- Pulls a piston through a hydraulic counterbalance cylinder; it works in tension only.
- Piston at one end, eye at the other. Both have M24 × 2 threads and flat shoulders, and the shoulders must stand 395 mm apart.
- A 20.5 × 3 O-ring sits at the root of the piston's thread and keeps oil out of it.
- The gland's seal and guide rings are for a 32 mm rod. The gland is slid on from the eye's end before the eye is fitted. The last 50 mm before the eye never enter it in service.
- Pull: 61 kN at 300 bar, varying with every robot cycle.
- Piston and eye are tightened to 350 N m, and the rod must be held meanwhile.
- A bellows covers the rod outside; 0 to 55 °C.
- 1,000 a year.

The weakest section is not the 32 mm shaft but the relief behind each thread, 21 mm in diameter. There the tightening alone, 73 kN over 346 mm², is 211 MPa, and every cycle's pull adds to it: 387 MPa if all 61 kN came on top. So the rod is alloy steel 42CrMo4, which yields near 750 MPa when quenched and tempered. The tightening torque stretches it on to its shoulders with more than the working pull, which keeps most of the change out of the threads.

The reliefs' inner corners have a radius of 1 mm, because the changing load can start a crack in a sharp one. At the shoulder this radius widens the relief to 23 mm. The piston's 26 mm recess clears that, but the eye's thread is only 21.8 mm wide inside and would ride on the radius before it met the shoulder. So the eye's designer is asked for a countersink of 25 mm at the thread's mouth.

It starts as ground bar. Each end gets 24 mm of M24 × 2 beyond a 4 mm relief, in which the O-ring sits at the piston's end. Between the threads it is hard-chromed by 20 µm and polished for the seals.

Two flats, 27 mm across and 16 mm long, take the spanner. They lie near the eye, in the stretch that stays outside the gland. There the rod is turned down to 31 mm, so the seals slide over the flats' edges during assembly without being cut.

CAD program (build123d, mm):

```python
"""Piston rod."""

import math
from collections import namedtuple
from build123d import *

A2_OUT = 350
A2_UP = 675
STOCK = 4  # on the machined faces of castings
CENTRE = ((0, 0),)
PIVOT = (-440, 630)
HEEL = (40, 196)
ROD_D = 32
ROD_THREAD = (24, 2, 28)
PISTON_L = 30
PISTON_FROM = 86
ROD_EYE_NECK = 80
ROD_FLATS = (27, 16, 6)


def ahead(x, y=0, z=0):
    """Its own x and y are the rod's y and z."""
    return Plane((x, y, z), x_dir=(0, 1, 0), z_dir=(1, 0, 0))


def behind(x, y=0, z=0):
    return Plane((x, y, z), x_dir=(0, -1, 0), z_dir=(-1, 0, 0))


def grid(w, h):
    return [(-w / 2, -h / 2), (w / 2, -h / 2), (w / 2, h / 2), (-w / 2, h / 2)]


def spread(plane, spots):
    """A place at each spot of a plane."""
    return [plane.location * Pos(u, v) for u, v in spots]


def outline(points, radius=0):
    """A polygon with rounded corners."""
    face = Face(Wire.make_polygon([(u, v, 0) for u, v in points]))
    face = face if face.normal_at().Z > 0 else Face(Wire.make_polygon([(u, v, 0) for u, v in points[::-1]]))
    return face.fillet_2d(radius, face.vertices()) if radius else face


def turned(profile, plane=Plane.XY):
    """A closed profile of (diameter, height), revolved about the plane's normal."""
    face = Face(Wire.make_polygon([(d / 2, 0, z) for d, z in profile]))
    return Solid.revolve(face, 360, Axis.Z).moved(plane.location)


def barrel(d, z0, z1, bore=0, plane=Plane.XY):
    return turned([(bore, z0), (d, z0), (d, z1), (bore, z1)], plane)


def prism(face, plane, amount):
    return Solid.extrude(face.moved(plane.location), plane.z_dir * amount)


Cut = namedtuple("Cut", "kind name plane spots d depth over extra")


def faced(name, plane, d, spots=CENTRE, inner=0, over=STOCK + 2):
    """A flat face, round (d) or square (w, h)."""
    return Cut("face", name, plane, spots, d, 0, over, inner)


def core_hole(cut):
    """Diameter and depth of the hole that is drilled ahead of a tap or reamer."""
    if cut.kind == "ream":
        return round(cut.d) - (0.25 if cut.d > 13 else 0.2), cut.depth + 2
    return cut.d - cut.extra[0], cut.extra[1]


def point(d):
    """Length of a 118 degree drill point."""
    return d / 2 / math.tan(math.radians(59))


def cutter(cut):
    """The room that one spot of a feature takes away."""
    d, deep, over = cut.d, -cut.depth, cut.over
    if isinstance(d, tuple):
        return prism(outline(grid(*d)), Plane.XY, over)
    if cut.kind == "bore" and cut.extra[0]:
        lead = cut.extra[0]
        return turned([(0, deep), (d, deep), (d, -lead), (d + 2 * lead, 0), (0, 0)])
    if cut.kind == "lead":
        return turned([(0, deep), (d, deep), (d + 2 * cut.depth, 0), (0, 0)])
    if cut.kind == "edge":
        profile = Face(Wire.make_polygon([(d / 2 + 2 * deep, 0, -deep), (d / 2 - deep, 0, -deep), (d / 2 - deep, 0, 2 * deep)]))
        return Solid.revolve(profile.rotate(Axis.Z, -cut.extra), 2 * cut.extra, Axis.Z)
    if cut.kind in ("face", "bore", "sink", "groove"):
        return barrel(d, deep, over)
    if cut.kind == "drill":
        return turned([(0, deep - point(d)), (d, deep), (d, over), (0, over)])
    core, bottom = core_hole(cut)
    return turned([(0, -bottom - point(core)), (core, -bottom), (core, deep), (d, deep), (d, over), (0, over)])


def machine(cuts):
    """Takes the features off the piece that is being built, one after the other."""
    for cut in cuts:
        room = cutter(cut)
        add([room.moved(place) for place in spread(cut.plane, cut.spots)], mode=Mode.SUBTRACT, clean=False)


def solid_of(profile):
    """A turned piece with no bore."""
    return turned([(0, profile[0][1]), *profile, (0, profile[-1][1])])


BALANCER_MIN = math.dist(PIVOT, (A2_OUT, A2_UP)) - math.hypot(*HEEL)
ROD_L = round(BALANCER_MIN - ROD_EYE_NECK - PISTON_FROM - PISTON_L)  # between its shoulders
RELIEF = 4  # behind each thread of the rod; the piston's holds an O-ring, which keeps the oil out of the thread
RELIEF_R = 1  # in the reliefs' inner corners, against cracks; the eye's thread needs a countersink of 25 to clear it
ROD_NECK = [(ROD_D, ROD_L - sum(ROD_FLATS[1:]) - 4), (ROD_D - 1, ROD_L - sum(ROD_FLATS[1:]) - 2)]  # the gland's seals pass over the flats without touching
ROD_CUTS = [faced("flat", plane(side * ROD_FLATS[0] / 2, 0, ROD_L - ROD_FLATS[2] - ROD_FLATS[1] / 2), (ROD_D, ROD_FLATS[1]), over=(ROD_D - ROD_FLATS[0]) / 2) for plane, side in ((ahead, 1), (behind, -1))]


def rod_end(z, way):
    m, pitch, long = ROD_THREAD
    return [(ROD_D, z - way), (ROD_D - 1, z), (m - 1.5 * pitch, z), (m - 1.5 * pitch, z + way * RELIEF), (m, z + way * RELIEF), (m, z + way * (long - 1.5)), (m - 3, z + way * long)]


with BuildPart() as rod:
    add(solid_of(rod_end(0, -1)[::-1] + ROD_NECK + rod_end(ROD_L, 1)[1:]))
    narrow = rod.edges().filter_by(GeomType.CIRCLE).group_by(SortBy.RADIUS)[0]  # the reliefs' corners, and the rod's two ends
    fillet(narrow.filter_by_position(Axis.Z, -2 * RELIEF, ROD_L + 2 * RELIEF), RELIEF_R)
    machine(ROD_CUTS)

result = rod.part
```
